- Closes the open corner below the end of a guide rail on a lifting deck, so that no finger reaches the chains as the deck rises 100 mm out of a wall.
- Datum: the rail's outer corner seen from above, x outward along the rail, y inward across it.
- The rail's end face runs along x = 0 to y = 49, then its edge slants 16 further inward over 50 of length. The corner between them has a radius of 8, and so has the outer corner, where the datum is the point at which the two faces would meet.
- It has to close 112 mm of height under the rail.
- A 2 mm steel skirt along y = 0 ends at x = -2. The chain guard ends at x = -48, y = 60 to 62.
- A deck beam ends at x = -8. The wall's notch stands at x = 4 and y = -4, with a corner radius of 8. Facing the slanted edge, a steel plate of the wall stands at y = 65, from x = -40 outward.
- All four corners of the deck need one, two of them mirrored. 240 a year.

The gap between rail and wall is only 4 mm, and 3 mm where the slanted edge passes the wall's steel plate, so the closure must follow the rail's end and slanted edge without standing out past them. A strip of 2 mm DC01, 112 high, does this with a single bend.

The first leg lies flush with the rail's end, from x = -2 to 0, and clears the deck beam by 6 mm. It overlaps the end of the skirt and is welded there. Only here does it stand out: its square edge lies 3.3 mm past the rail's rounded outer corner, and leaves 2.3 mm to the rounded corner of the notch. The weld therefore goes on the inside. The second leg turns through about 72° to follow the rail's slanted edge, and stops 3 mm short of the chain guard. The bend has an inside radius of 6 mm and so 8 mm outside, the same as the rail's corner.

There are no holes, and top and bottom edges are alike. Turned over, the same piece fits the mirrored corners, so one laser program and one bend serve all four.

The model, in build123d:

```python
"""Corner shroud. Follows the rail's end and its lead-in; the origin is on the rail's outer corner, at half the shroud's height."""

import math
from build123d import *

BEAM_LOW = 250
BEAM_TOP = 358
GUARD_T = 2
GUARD_X = 628
RAIL_X = 676
RAIL_IN_Y = 885
RAIL_OUT = 950
RAIL_LEAD = (50, 16)
RAIL_R = 8
DECK_SKIRT_T = 2  # flush under the rail, and still over 20 inside the wall at full lift, so that no gap opens
RAIL_Z = BEAM_TOP + DECK_SKIRT_T + GUARD_T


def near(sketch, *points):
    return [sketch.vertices().sort_by_distance(p)[0] for p in points]


def bent(points, t, r, plane):
    """Section of sheet of thickness t along a middle line, with bends of inside radius r."""
    line = [Vector(p) for p in points]
    normals = [(b - a).normalized().rotate(Axis.Z, 90) for a, b in zip(line, line[1:])]
    mitres = [normals[0], *((a + b) / (1 + a.dot(b)) for a, b in zip(normals, normals[1:])), normals[-1]]
    left, right = ([p + m * side * t / 2 for p, m in zip(line, mitres)] for side in (1, -1))
    with BuildSketch(plane) as section:
        Polygon(*left, *reversed(right), align=None)
        for k in range(1, len(line) - 1):
            inner, outer = (left, right) if normals[k - 1].cross(normals[k]).Z > 0 else (right, left)
            fillet(near(section, inner[k]), r)
            fillet(near(section, outer[k]), r + t)
    return section.sketch


half, lean = DECK_SKIRT_T / 2, math.atan2(RAIL_LEAD[1], RAIL_LEAD[0])
knee, reach = RAIL_OUT - RAIL_IN_Y - RAIL_LEAD[1] + half * (math.tan(lean) - 1 / math.cos(lean)), RAIL_X - GUARD_X - 2 * DECK_SKIRT_T
with BuildPart() as shroud:
    extrude(bent([(-half, 0), (-half, knee), (-half - reach, knee + reach * math.tan(lean))], DECK_SKIRT_T, RAIL_R - DECK_SKIRT_T, Plane.XY), (RAIL_Z - BEAM_LOW) / 2, both=True)

result = shroud.part
```
